This link carries the force of a powered ankle's ball screw to a lever on the foot. Its length suits one wearer's height. Distances are measured up from the lever pin's axis.

- Lever: an 8 mm pin between cheeks 19 mm apart. Two flanged bushes run on the pin, 10 mm outside, each with a 1 mm flange between link and cheek.
- Ball nut: its M18 x 1 nose, 10 mm long, enters from above. A 2 mm washer lies between the nut's shoulder and this part's top face, at 106 mm.
- The 12 mm screw passes through the nut and comes down to 22 mm at full toe-down. It must never touch.
- A sleeve with a 21.2 mm hole slides over the part.
- Load: 2.4 kN, push and pull.
- Make 3 a year.

The screw has to disappear into the link, so the link is a tube. A 13 mm bore clears the 12 mm screw, and its floor at 16 mm leaves about 6 mm beyond the screw's end.

The body is 17 mm across. The top swells to 21 mm, the most that the sleeve lets through, which leaves a 1.5 mm wall round the M18 thread.

The lower end is milled to an eye 16.8 mm wide. With two 1 mm flanges it fills the 19 mm fork to within 0.2 mm. Its 10 mm bore holds the bushes, with 3.5 mm of metal around them. At the eye's two faces the 21 mm round thins this to 1.3 mm at each side of the bore, and the bore's 0.4 mm chamfer takes the very edge to 0.9 mm. About 109 mm² remains beside the bore, so 2.4 kN gives 22 MPa there.

Three pairs of 7 mm slots lighten the tube. About 65 mm² remains beside them, so 2.4 kN gives 37 MPa, easy for 7075-T6.

Turning suits the single lengths: a longer link needs only a changed dimension. Each millimetre off the link takes one from the 6 mm beyond the screw's end. With this screw 4 mm can come off, which leaves 2 mm. Another 4 mm needs a screw shortened by as much, and top slots that end lower, clear of the thread. The screw can lose no more: at full toe-up it reaches only 6 mm past the nut, and the nut must not run off it. A link under 98 mm, with this floor, therefore costs ankle travel.

The part in build123d (millimetres):

```python
"""Coupler. About the lever's pin."""

from build123d import *

FINE, RELIEF = 1, 2  # pitch of the large threads, and the width of their reliefs
LEAD = 0.4
PIN_SEAT = 10
BLADE_Y = 16.8
NOSE_D = 18
NOSE_L = 10
COUPLER_L, COUPLER_D, COUPLER_HEAD, COUPLER_BORE, COUPLER_FLOOR, COUPLER_SLOTS = 106, 17, 21, 13, 16, ((20, 37), (45, 62), (70, 87))


def at(x, y, z, normal=(0, 0, 1)):
    """Place of a hole or a screw, whose head looks along the normal."""
    return Plane((x, y, z), z_dir=normal).location


def side(y):
    """Side view plane at y; extrusions from it run toward -y."""
    return Plane.XZ.offset(-y)


ON_FLOOR, HANGING = (Align.CENTER, Align.CENTER, Align.MIN), (Align.CENTER, Align.CENTER, Align.MAX)
BOTH = (-1, 1)


def half(*points):
    """Half section (radius, z) of a round piece."""
    with BuildSketch(Plane.XZ) as sketch:
        Polygon(*points, align=None)
    return sketch.sketch


def drilled(d, depth, lead=0):
    """A hole below each active location, with a lead-in chamfer."""
    Cylinder(d / 2, depth, align=HANGING, mode=Mode.SUBTRACT)
    if lead:
        Cone(d / 2, d / 2 + lead, lead, align=HANGING, mode=Mode.SUBTRACT)


def slots(top, end, width, count, reach, first=0):
    """Lengthwise windows round a tube, between two depths."""
    for k in range(count):
        with BuildSketch(Plane.XZ.rotated((0, 0, first + k * 360 / count))) as window:
            with Locations((0, -(top + end) / 2)):
                SlotOverall(abs(end - top), width, rotation=90)
        extrude(window.sketch, reach, mode=Mode.SUBTRACT)


r, head, nose, b = COUPLER_D / 2, COUPLER_HEAD / 2, NOSE_D / 2, COUPLER_BORE / 2
thread_end = COUPLER_L - NOSE_L + 1
with BuildPart() as part:
    revolve(half((0, -r), (head, -r), (head, 10), (r, 10 + head - r), (r, thread_end - 8), (head, thread_end - 8 + head - r), (head, COUPLER_L - LEAD), (head - LEAD, COUPLER_L), (nose, COUPLER_L),
                 (nose, thread_end), (nose - FINE / 2, thread_end), (nose - FINE / 2, thread_end - RELIEF), (b, thread_end - RELIEF), (b, COUPLER_FLOOR), (0, COUPLER_FLOOR)), Axis.Z)
    with BuildSketch(side(BLADE_Y / 2)) as eye:
        Circle(r)
        Rectangle(COUPLER_D, 15, align=(Align.CENTER, Align.MIN))
    with BuildPart(mode=Mode.PRIVATE) as waste:
        with Locations((0, 0, -r)):
            Box(2 * COUPLER_HEAD, 2 * COUPLER_HEAD, r + 10 + head - r, align=ON_FLOOR)
        extrude(eye.sketch, BLADE_Y, mode=Mode.SUBTRACT)
    add(waste.part, mode=Mode.SUBTRACT)
    with Locations([at(0, way * BLADE_Y / 2, 0, (0, way, 0)) for way in BOTH]):
        drilled(PIN_SEAT, BLADE_Y, LEAD)
    for low, high in COUPLER_SLOTS:
        slots(-high, -low, 7, 2, COUPLER_D)

result = part.part
```
